We need the front wall of a positioner arm's upright, a welded steel box that sees about 10 kN m of bending, or as much twist when the arm is tilted onto its side. Datum is the knee line on the wall's outside. From there the wall drops 110 mm, plumb, onto the beam. Upward it leans back 10.5° and meets the top plate 520 mm higher.

Side walls have their outer faces at X ±227, with ribs standing 30 mm outside them that this wall should cover. Behind it, centred 200 mm above the knee, twelve M16 screws with 24 mm heads on a 240 mm circle, the lowest two 15° to either side of its bottom, must be reached with a straight level driver. A removable cover of 444 x 452 mm, centred 272 mm up the slope, closes the access. It has eight M5 screws, at its corners and mid-sides, on 420 x 428 mm, and needs 24 mm of lap for its seal. One per arm, 60 arms a year.

One folded plate covers both faces and avoids a seam at the knee, where the load turns from beam to upright. I laser-cut 8 mm S235, 514 mm wide so that it reaches over the ribs, and bend it once by 10.5° with a 10 mm inside radius.

The cover less its lap gives an opening of 396 x 404 mm. Its lower edge is 69 mm above the knee, and the lowest screw head starts at 72 mm, so a level driver reaches all twelve.

That opening interrupts a wall that carries twist, and the stress crowds into its corners. I give them a 60 mm radius, which the seal's lap still covers. The eight M5 threads are tapped after welding, so heat and shrinkage don't spoil them. The plate's two side edges are broken 0.5 mm, since hands meet them and paint thins on a sharp edge. The opening's rim gets the same break all round, on both faces: the laser leaves it sharp, and hands and forearms pass it on their way to the twelve screws.

The part in CadQuery (millimetres):

```python
"""Arm front.

Z is up from the floor, and the wall's outside faces -Y. The knee line, the brief's datum, lies along X at Y = -320, Z = 700.
"""

import math
import cadquery as cq

EDGE_BREAK = 0.5  # on the cut edges that a hand meets: ground on plate and tube before they are coated; small pieces are tumbled
WALL, WALL_BEND = 8, 10  # plate of the column and the arm and its inner bend radius
HEAVY_WALL = 12
COVER_M, COVER_LAP, COVER_EDGE = 5, 24, 12  # screw, lap over the opening and edge distance
OPENING_R = 60  # corners of the openings in the walls that carry the arm's twist
ARM_W = 514
ARM_TOP = 1232
BEAM_TOP = 590
KNEE_Y, KNEE_Z, ARM_LEAN = -320, 700, 10.5
LEAN = math.radians(ARM_LEAN)
SLOPE = math.tan(LEAN)
BROW_Y = KNEE_Y + (ARM_TOP - HEAVY_WALL - KNEE_Z) * SLOPE
FRONT_PATH = [(BROW_Y, ARM_TOP - HEAVY_WALL), (KNEE_Y, KNEE_Z), (KNEE_Y, BEAM_TOP)]
INNER_PATH = [
    (BROW_Y + WALL * math.cos(LEAN), ARM_TOP - HEAVY_WALL - WALL * math.sin(LEAN)),
    (KNEE_Y + WALL, KNEE_Z - WALL * math.tan(LEAN / 2)),
    (KNEE_Y + WALL, BEAM_TOP),
]
ARM_HATCH, ARM_HATCH_UP = (444, 452), 272  # its middle, up the slope from the knee

SLOPE_FACE = cq.Plane(
    origin=(0, KNEE_Y + ARM_HATCH_UP * math.sin(LEAN), KNEE_Z + ARM_HATCH_UP * math.cos(LEAN)),
    xDir=(1, 0, 0),
    normal=(0, -math.cos(LEAN), math.sin(LEAN)),
)


def lapped(cover):
    """The opening under a cover."""
    return cover[0] - 2 * COVER_LAP, cover[1] - 2 * COVER_LAP


# the bent plate
front = (
    cq.Workplane("YZ")
    .polyline(FRONT_PATH + INNER_PATH[::-1])
    .close()
    .extrude(ARM_W / 2, both=True)
    .edges(cq.selectors.NearestToPointSelector((0, *FRONT_PATH[1])))
    .fillet(WALL_BEND + WALL)
    .edges(cq.selectors.NearestToPointSelector((0, *INNER_PATH[1])))
    .fillet(WALL_BEND)
)
front = front.faces("<X or >X").edges().chamfer(EDGE_BREAK)

# the hatch opening
opening = cq.Sketch().rect(*lapped(ARM_HATCH)).vertices().fillet(OPENING_R)
front = front.cut(cq.Workplane(SLOPE_FACE).placeSketch(opening).extrude(-WALL))
slope_faces = front.faces(cq.selectors.ParallelDirSelector(SLOPE_FACE.zDir)).vals()
rim = [edge for face in slope_faces for wire in face.innerWires() for edge in wire.Edges()]
front = front.newObject(rim).chamfer(EDGE_BREAK)  # the opening's rim, on both faces

# the cover's screws, round the opening; the middle one of the grid falls inside it
screws = (
    cq.Workplane(SLOPE_FACE)
    .rarray(ARM_HATCH[0] / 2 - COVER_EDGE, ARM_HATCH[1] / 2 - COVER_EDGE, 3, 3)
    .circle(COVER_M / 2)
    .extrude(-WALL)
)
result = front.cut(screws)
```
